This plate carries everything on the wearer's back: a 2 kg battery, two circuit boards, their cover and the harness. Two posts behind it take the helper's pull. Places are (x, z) in mm from the midline and the hip axis, seen from behind.

- Pelvis beam, M5: (±45, 102.3 and 156.3)
- Posts, 10 wide, M5: x ±131, z 102.3, 156.3, 215, 335, 455
- Harness, M5 from the front: (±80, 84 and 228), (±62, 431), (±91, 423)
- Cover, M4: x ±115, z 254, 339, 424; its rim is 242 × 278, centred at z 339
- Battery tray, M4: (±28, 226.5 and 349.5)
- Battery stops, M4: (±87, 276 and 300)
- Boards, M3, held 10 off: x −87.5, −20.5, −3.5, 87.5; z 366.5 and 441.5

Padding lies against the front, so nothing may stand out there except the harness fixings and low screw heads. Indoor use, 60 a year.

The posts and the beam give most of the stiffness, so the plate can be thin: 2 mm of 6061, cut flat by laser. At this thickness self-clinching nuts, studs and standoffs give the plate its own threads, and none of them stands out in front, where the padding lies.

The outline follows the outermost fixings. A width of 280 mm covers the posts, which reach x = 136. The plate runs from z = 70, 14 mm below the lowest harness screw, to z = 484, 6 mm above the cover's rim. The corners have a radius of 14 mm.

Hole sizes go by what they hold: 5.5 mm for M5 screws, 6.4 for the nuts, 4 for the studs and 4.2 for the standoffs. The holes stay sharp, because clinched parts grip by a clean edge. The outline is deburred on both faces, since people touch it, and the plate is powder-coated. The holes for nuts, studs and standoffs are masked on both faces for this, as the coat would narrow them and cover their edges, and the clinched parts are pressed in afterwards.

The part in build123d (millimetres):

```python
"""Back plate, laid flat as seen from behind: y is the height z above the hip axis, and the plate's thickness runs from its front face at z = 0 to the rear."""

from math import cos, radians, sin
from build123d import *

ARM_ANGLE, ARM_L = 52, 210  # the side arm rises to the rear, from the vertical
PLY_T = 5
BEAM_Y, BEAM_Z = ARM_L * sin(radians(ARM_ANGLE)), ARM_L * cos(radians(ARM_ANGLE))
SLIDE_T = 16
SLIDE_PLAY = 0.2
BEAM_SCREW_X = 45
BEAM_SCREW_Z = 27
BACK_T, BACK_W, BACK_FROM, BACK_TO = 2, 280, 70, 484
PLATE_REAR = BEAM_Y - SLIDE_T / 2 - SLIDE_PLAY
PLATE_FRONT = PLATE_REAR - BACK_T
POST_X = 131
POST_SCREWS = (215, 335, 455)
COVER_W = 214
COVER_Z = 339
COVER_RIM = 14
COVER_SCREWS = [(x * (COVER_W + COVER_RIM + 2) / 2, COVER_Z + z) for x in (-1, 1) for z in (-85, 0, 85)]
BATTERY = (150, 70, 95)
BATTERY_Z = 288
TRAY_T = 1.5
STOP_FOOT = 14
STOP_HOLES = (5, 24)
STOP_TOE = BATTERY[0] / 2 + 0.05 + 2 * TRAY_T + STOP_FOOT
STOP_SCREWS = [(x * (STOP_TOE - STOP_HOLES[0]), BATTERY_Z + z * STOP_HOLES[1] / 2) for x in (-1, 1) for z in (-1, 1)]
TRAY_SCREWS = [(x * 28, BATTERY_Z + z * (BATTERY[2] / 2 + 14)) for x in (-1, 1) for z in (-1, 1)]
POWER_BOARD = (100, 84)
POWER_AT = (42, 404)
CONTROL_BOARD = (76, 84)
CONTROL_AT = (-54, 404)
BOARD_EDGE = 4.5
CORSET_SCREWS = [(x, z) for x in (-80, 80) for z in (84, 228)]
CLINCH_HOLE = 6.4
STANDOFF_D = 4.2
SHOULDER_AT = (117, 580)
SHOULDER_SLOPE = 16
SHOULDER_R = 95
SHOULDER_BACK = 80
SHOULDER_SCREWS = [(22, -12), (22, 18)]  # in the flat pad
CLEARANCE = {3: 3.4, 4: 4.5, 5: 5.5, 6: 6.6, 8: 9}


def facing(origin, normal, x_dir=None):
    """A place whose z points along normal."""
    return Plane(origin=origin, x_dir=x_dir, z_dir=normal).location


def board_holes(size, at=(0, 0)):
    return [(at[0] + x * (size[0] / 2 - BOARD_EDGE), at[1] + y * (size[1] / 2 - BOARD_EDGE)) for x in (-1, 1) for y in (-1, 1)]


def shoulder_place(side):
    """The flat's origin of a shoulder pad, on the back plate."""
    crest = Pos(side * SHOULDER_AT[0], 0, SHOULDER_AT[1]) * Rot(0, side * SHOULDER_SLOPE, 0)
    return crest * facing((0, PLATE_FRONT, -SHOULDER_R - PLY_T - SHOULDER_BACK), (0, -1, 0), (0, 0, 1))


SHOULDER_BOLTS = [(p.X, p.Z) for side in (1, -1) for x, y in SHOULDER_SCREWS for p in [(shoulder_place(side) * Pos(x, -side * y)).position]]
BEAM_SCREWS = [(x * BEAM_SCREW_X, BEAM_Z + z * BEAM_SCREW_Z) for x in (-1, 1) for z in (-1, 1)]
POST_SHORT_SCREWS = [(x * POST_X, z) for x in (1, -1) for z in POST_SCREWS]
POST_LONG_SCREWS = [(x * POST_X, z) for x in (1, -1) for z in (BEAM_Z - BEAM_SCREW_Z, BEAM_Z + BEAM_SCREW_Z)]
STANDOFFS = board_holes(POWER_BOARD, POWER_AT) + board_holes(CONTROL_BOARD, CONTROL_AT)
HARNESS_SCREWS = CORSET_SCREWS + SHOULDER_BOLTS


def back_plate_blank():
    with BuildSketch() as blank:
        with Locations((0, (BACK_FROM + BACK_TO) / 2)):
            RectangleRounded(BACK_W, BACK_TO - BACK_FROM, 14)
        with Locations(*BEAM_SCREWS, *POST_SHORT_SCREWS, *POST_LONG_SCREWS):
            Circle(CLEARANCE[5] / 2, mode=Mode.SUBTRACT)
        for d, places in ((CLINCH_HOLE, HARNESS_SCREWS), (4, COVER_SCREWS + TRAY_SCREWS + STOP_SCREWS), (STANDOFF_D, STANDOFFS)):  # self-clinching nuts, studs and standoffs
            with Locations(*places):
                Circle(d / 2, mode=Mode.SUBTRACT)
    return blank.sketch


with BuildPart() as plate:
    extrude(back_plate_blank(), BACK_T)

result = plate.part
```
